- Draws a metal face-seal joint together on an argon line.
- Datum: the sealing tip of the 316L gland that this nut pushes. The gland's collar is 12.65 mm across and ends 4.8 behind the tip.
- Behind the collar the neck is 8.9 across, and free up to 31, where a 9.5 tube begins. The nut goes on before that tube is welded, and stays captive.
- The mating nut is of bare 316L and has a 9/16-18 thread. When tight, its mouth lies 12 behind the datum. It is 19.05 across flats.
- The joint is tightened with two spanners; the nut must slide back along the neck when it is undone.
- Argon at 1 bar; bakes to 200 °C.
- 25 a year.

The nut never touches the gas; it only supplies force. It is still made of 316L, like the gland, so both grow alike in the bake. Hexagon bar suits a lathe, and leaves the flats finished.

The 9.1 bore slides on the neck with 0.2 mm of play. The front face bears on the back of the collar, over about π/4 x (12.65² - 9.1²) = 61 mm².

The 9/16-18 thread runs from 4.8 to 12.7 behind the tip, so it covers the whole 7.2 mm that the mating nut overlaps. A relief 11.9 across and 3 long lets the threading tool run out, and leaves a 1.4 wall.

The hexagon starts at 15.7, which keeps it 3.7 clear of the mating nut. It is 16 across flats and 7 long. The nut is 17.9 long in all, so it can slide back 8 mm on the neck. It is passivated after turning. That alone would leave bare 316L on bare 316L in the thread, which can gall and seize, above all when the joint is undone after a bake. So the nut's thread is then silver-plated, about 5 µm thick, over a nickel strike. It is cut to class 2A, whose allowance of 0.036 mm takes up the 4 x 0.005 = 0.02 mm that the silver adds to the pitch diameter.

CAD program (FreeCAD, mm):

```python
"""Male nut. z runs from its gland's tip."""

import math

import FreeCAD as App
import Part
from FreeCAD import Vector

RIM_CHAMFER = 0.8
SLIP = 0.1  # added to the diameter across the hexagon's corners, so that the turned outline clears them
HEX_FLAT = 30  # from a hexagon's corner to the middle of a flat
QUARTER = {"thread": 14.29, "back": 4.8, "neck": 8.9, "gasket": 11.9}  # face seal 1/4, 9/16-18
NECK_PLAY = 0.2
THREAD_RELIEF = 3
MALE_HEX_Z = 15.7
MALE_FLATS = 16
MALE_HEX_L = 7


def turned(*corners):
    """A turned piece, from the (diameter, z) corners of its half section."""
    points = [Vector(d / 2, 0, z) for d, z in corners]
    section = Part.Face(Part.makePolygon(points + points[:1]))
    return section.revolve(Vector(0, 0, 0), Vector(0, 0, 1), 360)


def hexagon(flats, height, z=0, corner=HEX_FLAT):
    """A hexagon whose corners are turned off at 30 degrees; one lies at the angle corner."""
    radius = flats / 2 / math.cos(math.radians(30))
    corners = 2 * radius + SLIP
    drop = (corners - 0.95 * flats) / 2 * math.tan(math.radians(30))
    angles = [math.radians(corner + 60 * i) for i in range(6)]
    points = [Vector(radius * math.cos(a), radius * math.sin(a), z) for a in angles]
    prism = Part.Face(Part.makePolygon(points + points[:1])).extrude(Vector(0, 0, height))
    return prism.common(turned((0, z), (0.95 * flats, z), (corners, z + drop), (corners, z + height - drop), (0.95 * flats, z + height), (0, z + height)))


bore, relief = QUARTER["neck"] + NECK_PLAY, MALE_HEX_Z - THREAD_RELIEF
thread, back, gasket = QUARTER["thread"], QUARTER["back"], QUARTER["gasket"]  # the thread is drawn without its silver plating, 0.005 thick

part = hexagon(MALE_FLATS, MALE_HEX_L, MALE_HEX_Z, corner=0)
part = part.fuse(turned(
    (0, back),
    (thread - 2 * RIM_CHAMFER, back),
    (thread, back + RIM_CHAMFER),
    (thread, relief),
    (gasket, relief),
    (gasket, MALE_HEX_Z),
    (0, MALE_HEX_Z),
))
part = part.cut(Part.makeCylinder(bore / 2, MALE_HEX_Z + MALE_HEX_L - back + 2, Vector(0, 0, back - 1)))

result = part.removeSplitter()
Part.show(result)
```
